Behind the rear hatch of a reception robot, one upright panel has to carry the electrics so that a technician sees and reaches all of them. Heights are from the floor, y from the centre line.

- It stands against the rear edge of a steel deck, 210 mm wide, between heights 243 and 248.
- Chassis board: 130 x 130 mm, centre at y 17, height 277, M3 holes at ±60 both ways.
- Servo converter: centre y 138, height 217, M4 at ±43 across.
- Logic converter: y -120, height 178, M4 at ±43.
- Navigation computer: y -120, height 257, M4 at ±61.
- The battery, 110 mm wide and 70 high, is drawn out underneath with its base at height 137.

The three units weigh 1 kg together, and the converters cool through their bases. Indoor use; 100 a year.

Everything sits on one flat face, so a single laser-cut sheet is enough. I choose 2 mm S235 because the deck is steel and the panel can be welded straight to its edge. The continuous sheet also spreads the converters' heat. It is powder coated with the deck.

The panel is 380 mm wide, which puts the outermost screws 9 mm from its edges. It runs from height 140 to 295, and to 345 behind the chassis board only.

The battery's top passes at 137 + 70 = 207 mm. A notch 124 mm wide, up to height 210, gives it 3 mm above and 7 mm on each side.

Holes of 5.4 mm take clinch nuts for the units, and 4.2 mm holes take standoffs for the board, so nobody has to hold a nut behind the panel. A 100 x 70 mm window behind the board takes out 0.11 kg.

The part in OpenSCAD (millimetres):

```openscad
// Electrics panel. Carries the chassis board, the converters and the navigation computer, and spreads their heat.
// It is drawn lying flat: x is the brief's y, to the right as seen from the hatch, y is the height from the floor,
// and z = 0 is the rear face, toward the hatch.

$fn = 96;
eps = 0.01;

BATTERY_WAY = [62, 210];
MAIN_HOLES = [60, 60];
MAIN_AT = [17, 277];
PANEL_T = 2;
PANEL_HALF = 190;
PANEL_Z = [140, 295];
CONVERTER_HOLES = 43;
COMPUTER_HOLES = 61;
UNITS = [  // y, z on the panel, half the hole spacing
    [138, 217, CONVERTER_HOLES],   // Servo converter
    [-120, 178, CONVERTER_HOLES],  // Logic converter
    [-120, 257, COMPUTER_HOLES],   // Navigation computer
];
CLINCH_D = 5.4;  // shank
STANDOFF_D = 4.2;
SIDES = [-1, 1];

UNIT_SPOTS = [for (u = UNITS, s = SIDES) [u[0] + s * u[2], u[1]]];
MAIN_SPOTS = [for (i = SIDES, j = SIDES) MAIN_AT + [i * MAIN_HOLES[0], j * MAIN_HOLES[1]]];

low = PANEL_Z[0];
high = PANEL_Z[1];
way = BATTERY_WAY[0];
clear = BATTERY_WAY[1];
left = MAIN_AT[0] - MAIN_HOLES[1] - 8;
right = MAIN_AT[0] + MAIN_HOLES[1] + 8;
top = MAIN_AT[1] + MAIN_HOLES[0] + 8;

function unit(v) = v / norm(v);

// A face with rounded square corners (x, y, radius).
module outline(corners) {
    count = len(corners);
    spots = [for (c = corners) [c[0], c[1]]];
    steps = $fn / 4;
    polygon([
        for (k = [0 : count - 1])
            let (
                r = corners[k][2],
                back = unit(spots[(k + count - 1) % count] - spots[k]),
                go = unit(spots[(k + 1) % count] - spots[k]),
                centre = spots[k] + r * (back + go)
            )
            for (i = [0 : steps])
                let (a = 90 * i / steps)
                centre - r * (go * cos(a) + back * sin(a))
    ]);
}

module rounded_rectangle(size, r) {
    offset(r = r)
        square([size[0] - 2 * r, size[1] - 2 * r], center = true);
}

// Holes from z = 0 down.
module holes(spots, d, depth) {
    for (p = spots)
        translate([p[0], p[1], -depth - eps])
            cylinder(d = d, h = depth + 2 * eps);
}

difference() {
    translate([0, 0, -PANEL_T])
        linear_extrude(height = PANEL_T)
            difference() {
                outline([
                    [-PANEL_HALF, low, 6], [-PANEL_HALF, high, 6],
                    [left, high, 6], [left, top, 6], [right, top, 6], [right, high, 6],
                    [PANEL_HALF, high, 6], [PANEL_HALF, low, 6],
                    [way, low, 6], [way, clear, 3], [-way, clear, 3], [-way, low, 6]
                ]);
                translate(MAIN_AT + [0, 17])
                    rounded_rectangle([100, 70], 12);
            }
    holes(UNIT_SPOTS, CLINCH_D, PANEL_T);
    holes(MAIN_SPOTS, STANDOFF_D, PANEL_T);
}
```
